The inner wall of a loader's arm is 5 mm sheet, too thin to hold the screws of a drive and a cross beam. Reinforce it from inside the arm. The datum is the drive shaft's axis; positions are along the arm, then up.

- 25 mm shaft at (0, 0).
- Its bearing: M12 x 35 screws at (0, ±49.5), reaching 13.5 beyond the wall.
- Cross beam: M10 x 30 screws at (±172, -50), (±172, 0) and (±172, 50), reaching 12 beyond the wall. The beam loads each end with 0.3 kN m about the arm's length.
- Chain idlers on M12 screws that pass through at (±78, -30).
- Motor cables pass the left arm's wall in a 25 mm hole at (75, 39).
- Inside the arm there is room from 76 below to 74 above the axis. The idlers start 16 from the wall.
- 40 a year.

The screws need thread, and their reach beyond the wall sets the thickness. At 12 mm the plate uses the M10 screws' full reach and gives the M12 screws one diameter of thread. It still leaves 4 mm to the idlers.

One S235 plate, 390 x 132 mm, covers all the holes. It reaches 18 mm past the M10 holes' edges at each end and stays 8 mm or more from the arm's floor and deck. I laser-cut it and tap the eight threaded holes. The beam's 0.3 kN m works on screw rows 100 mm apart, so each outer screw pulls with about 1.5 kN.

The shaft gets a 40 mm hole, with 7.5 mm of room all round, and the idler screws 12.5 mm clearance holes. The cable hole is cut in both plates, though only the left arm uses it. That keeps one part for both arms.

The model, in build123d:

```python
"""Doubler."""

from types import SimpleNamespace as Sizes
from build123d import *

SIDES = (-1, 1)  # left, right
CABLE_HOLE = 25
ARM_EXIT = (75, 120)
CHORD_Z = (27, 135)
TRUSS_Y = (-600, -340)
PAD_BOLTS = [(42, z) for z in (-50, 0, 50)]
PULL_Y, PULL_Z = sum(TRUSS_Y) / 2, sum(CHORD_Z) / 2  # cross shaft
IDLER_HOLE = 12.5
SNUB_OFF, SNUB_Z = 78, 51
OVAL = Sizes(long=130, wide=68, bolts=99, hole=16, flange=14, hub=27, middle=16, seat=52, ring=34, length=34, short=14.3, grub=6)  # UCFL205
DOUBLER_L, DOUBLER_H, DOUBLER_T, SHAFT_HOLE = 390, 132, 12, 40
PAD_SCREWS = [(s * (PULL_Y - TRUSS_Y[0] + u), v) for s in SIDES for u, v in PAD_BOLTS]


def drive_holes(pad_hole, bearing_hole):
    """Holes about the extractor shaft: for the shaft, its bearing, the snub idlers and the lattice beam's pads."""
    with BuildSketch() as holes:
        Circle(SHAFT_HOLE / 2)
        with GridLocations(0, OVAL.bolts, 1, 2):
            Circle(bearing_hole / 2)
        with Locations(*[(s * SNUB_OFF, SNUB_Z - PULL_Z) for s in SIDES]):
            Circle(IDLER_HOLE / 2)
        with Locations(*PAD_SCREWS):
            Circle(pad_hole / 2)
    return holes.sketch


with BuildPart() as doubler:
    with BuildSketch():
        RectangleRounded(DOUBLER_L, DOUBLER_H, 5)
        add(drive_holes(10, 12), mode=Mode.SUBTRACT)
        with Locations((ARM_EXIT[0], ARM_EXIT[1] - PULL_Z)):
            Circle(CABLE_HOLE / 2, mode=Mode.SUBTRACT)
    extrude(amount=DOUBLER_T / 2, both=True)

result = doubler.part
```
